The flight battery of a camera drone needs a tray that mechanics can load by hand. It sits under a round cover with 130 mm inside radius, on four M3 pillars at (±56.6, ±56.6) from the centre.

The pack is 165 long (x), 64 wide and 55 mm high, and weighs 1.45 kg. A 3 g landing makes that 43 N. It lies on four hook-and-loop pads, 50 x 16 x 3 mm, centred at (±42, ±21). Two straps, 20 mm wide and 1.2 mm thick, go round it at x = ±42.

Its plug goes into a socket with a 28 x 14 mm body with 2 mm rounded corners, centred at (0, -47), which passes through the tray and has M3 screws 18 mm to each side. Leads and electronics lie below. Make it light; we build 40 a year.

The tray spans 113 mm between pillars with the pack's weight on pads at y = ±21. On landing, half of 43 N acts 35.6 mm inside each pillar row: 765 N mm. I choose 2 mm phenolic laminate, which also insulates above the electronics.

Three windows under the pack, 42 x 24 mm each, save weight between the pads. They leave 46 mm of width across the middle, where the stress is 25 MPa.

The body is 128 mm square to take the pillars. Two narrower ends stretch it to 172 mm, so the tray reaches under the pack's whole length. Strap slots, 25 x 3.4 mm, sit right at the pack's sides, so the straps pull straight down. The socket's opening has 0.5 mm of play, with 2 mm corners for the router. A further window opposite the socket takes out more material.

The model, in CadQuery:

```python
"""Battery tray."""

import math
import cadquery as cq

PLATE = 2
M3_HOLE = 3.4
INSIDE_R = 2  # least inside corner of a routed plate
BOOMS = 8
BOOM_ANGLES = [360 / BOOMS * k for k in range(BOOMS)]
PILLAR_R = 80
PILLAR_XY = [(PILLAR_R * math.cos(math.radians(a)), PILLAR_R * math.sin(math.radians(a))) for a in BOOM_ANGLES[1::2]]
PAD = (50, 16, 3)
PACK_PAD_Y = 21
DECK_W, TRAY_L = 128, 172
BATTERY, STRAP_X, STRAP_W, STRAP_T = (165, 64, 55), 42, 20, 1.2
SOCKET_Y = -47
SOCKET = (28, 14)
SOCKET_PITCH = 36


def rounded_cut(body, points, width, height, radius):
    """Cut windows with rounded corners through the plate."""
    return (
        body.pushPoints(points)
        .rect(width - 2 * radius, height - 2 * radius)
        .offset2D(radius)
        .cutBlind(PLATE)
    )


edge, waist = DECK_W / 2, BATTERY[1] / 2
right = [
    (edge, edge),
    (edge, waist + 8),
    (TRAY_L / 2, waist),
    (TRAY_L / 2, -waist),
    (edge, -waist - 8),
    (edge, -edge),
]
tray = (
    cq.Workplane("XY")
    .polyline(right + [(-x, y) for x, y in right[::-1]])
    .close()
    .extrude(PLATE)
)
tray = tray.edges("|Z").filter(lambda e: abs(e.Center().y) < edge - 1).fillet(6)
tray = tray.edges("|Z").filter(lambda e: abs(e.Center().y) > edge - 0.01).fillet(7)

tray = (
    tray.rarray(2 * STRAP_X, BATTERY[1] + STRAP_T, 2, 2)
    .slot2D(STRAP_W + 5, M3_HOLE)
    .cutBlind(PLATE)
)
tray = rounded_cut(tray, [(-52, 0), (0, 0), (52, 0)], 42, 2 * PACK_PAD_Y - PAD[1] - 2, 8)
tray = rounded_cut(tray, [(0, SOCKET_Y)], SOCKET[0] + 0.5, SOCKET[1] + 0.5, INSIDE_R)
tray = rounded_cut(tray, [(0, -SOCKET_Y + 2)], 76, 14, 6)
tray = (
    tray.pushPoints(PILLAR_XY + [(SOCKET_PITCH / 2, SOCKET_Y), (-SOCKET_PITCH / 2, SOCKET_Y)])
    .circle(M3_HOLE / 2)
    .cutBlind(PLATE)
)

result = tray
```
